Two ball bearings in a 28 mm bore are preloaded by a wave washer, 27.6 mm outside and 23 mm inside, that pushes upward with about 40 N; this piece closes the bore and takes that push. It lies on a boss 46 by 34 mm with 10 mm corners, which has M4 holes 18.5 mm to each side of the bore's axis along its length, and a 12 mm shaft turns through the middle. A pulley shaped like a bell, 60 mm inside, spins over the boss with its web 5.5 mm above the boss's face, so the piece and its screw heads must stay below that; 1,000 a year.

Height is scarce and the load is small. A 1.9 mm plate and M4 button heads of 2.2 mm come to 4.1 mm, which leaves 1.4 mm under the spinning web. Over a 37 mm span, 40 N hardly bends steel of that thickness.

The hole is 24 mm. It laps the bore's edge by 2 mm, so the wave washer bears on a ring 1.8 mm wide, and it leaves 6 mm round the shaft.

The outline repeats the boss, 46 by 34 mm with 10 mm corners, so nothing stands out toward the bell. Two 4.5 mm holes take the screws, with 4.2 mm of metal between them and the middle hole.

Flat DC01, laser cut and zinc plated, needs no machining: the boss's face sets the height, and the washer's spring takes up any unevenness of the sheet.

The model, in CadQuery:

```python
"""Bearing retainer."""

import cadquery as cq

CLEAR = {2: 2.4, 3: 3.4, 4: 4.5, 5: 5.5, 6: 6.6, 8: 9}  # clearance holes
SHEET = 1.9
BOSS_L, BOSS_W, BOSS_R, RETAINER_PITCH = 46, 34, 10, 37  # round the countershaft's bearings
BEARING_CLEAR = 24


retainer = (
    cq.Workplane("XY")
    .box(BOSS_L, BOSS_W, SHEET, centered=(True, True, False))
    .edges("|Z")
    .fillet(BOSS_R)
    .faces(">Z")
    .workplane(origin=(0, 0, SHEET))
    .hole(BEARING_CLEAR)
    .faces(">Z")
    .workplane(origin=(0, 0, SHEET))
    .pushPoints([(-RETAINER_PITCH / 2, 0), (RETAINER_PITCH / 2, 0)])
    .hole(CLEAR[4])
)

result = retainer
```
